This piece carries a bare heating coil and insulates it from an earthed M8 steel rod through its middle. The coil stands at 277 V and is tested at 2.5 kV; its wire can exceed 400 C.

Measured from the piece's middle along the rod:
- The coil is a springy helix, 10 mm across, wrapped nine times at 12.7 mm pitch over the middle 114 mm. Its centreline lies at 20.5 mm radius. The wraps must not wander or touch.
- Two live steel bands, 14 mm wide and 30 mm in bore, sit at ±75 mm. Their clamp hardware is up to 11 mm wide.
- The ends are squeezed between an earthed washer, 16 mm across, and a mica washer, 32 mm across.

Each piece has 189 mm of rod, and the support at its outer end can move out 4.8 mm more. Keep at least 6.3 mm of surface between live and earthed metal. 8,400 a year.

Heat above 400 C and 2.5 kV leave ceramic, and porcelain is the cheap one. It is weak in tension, so the rod passes loosely, through a 9.5 mm bore, and only squeezes it.

The body is 38 mm across and 187 mm long; even 3% too long after firing, at 192.6 mm, it fits. A helical groove of 11 mm section holds the coil. Its floor is at 15.7 mm radius, 0.2 mm more than the coil's inside, so the wraps grip it. About 2.6 mm of land stays between turns. The groove runs out into each neck, where the wire leaves for its band.

The necks are 30 mm across and 15 mm wide, which locates the bands. The 11 mm collars beyond them give about 25 mm of surface from band to washer. The thinnest wall is 10.25 mm, under the bands.

Necks and groove are turned while the tube is unfired and soft. It is then glazed and fired. Rims are rounded or bevelled against chipping.

The part in build123d (millimetres):

```python
"""Core. The rod runs along z, from z = 0 at one end; the brief's middle is at z = CORE_L / 2."""

from build123d import *

CORE_L, CORE_D, COLLAR_L, NECK_L, NECK_D = 187, 38, 11, 15, 30
SHOULDER, COLLAR_R = 3.5, 1.5
CORE_BORE = 9.5
WRAPS, WRAP_PITCH, WRAP_R, HELIX_D, GROOVE_D = 9, 12.7, 20.5, 10, 11
WRAP_GRIP = 0.2  # the wraps are so much tighter than the groove's floor, and press on it
WRAP_START = (CORE_L - WRAPS * WRAP_PITCH) / 2
WRAP_ANGLE = 82
INNER = COLLAR_L + NECK_L / 2  # the bands, from the core's end
OUTER = CORE_L - INNER

groove_r = WRAP_R + WRAP_GRIP + (GROOVE_D - HELIX_D) / 2
with BuildPart() as groove:
    with BuildLine():
        Helix(WRAP_PITCH, WRAP_PITCH, groove_r)
    with BuildSketch(Plane.XZ):
        with Locations((groove_r, 0)):
            Circle(GROOVE_D / 2)
    sweep(is_frenet=True)
with BuildPart() as core:
    with BuildSketch(Plane.XZ) as section:
        with Locations((CORE_BORE / 2, 0)):
            Rectangle((CORE_D - CORE_BORE) / 2, CORE_L, align=Align.MIN)
        with Locations((CORE_D / 2, INNER), (CORE_D / 2, OUTER)):
            Rectangle(CORE_D - NECK_D, NECK_L, mode=Mode.SUBTRACT)
        rims = section.vertices().group_by(Axis.X)[-1].sort_by(Axis.Y)
        chamfer(rims[2:4], SHOULDER)
        fillet(rims[:2] + rims[-2:], COLLAR_R)
    revolve(axis=Axis.Z)
    # the groove runs on for one and a half turns, out into each neck
    with Locations(*[Location((0, 0, WRAP_START + (i - 1.5) * WRAP_PITCH), WRAP_ANGLE + 180) for i in range(WRAPS + 3)]):
        add(groove.part, mode=Mode.SUBTRACT)

result = core.part
```
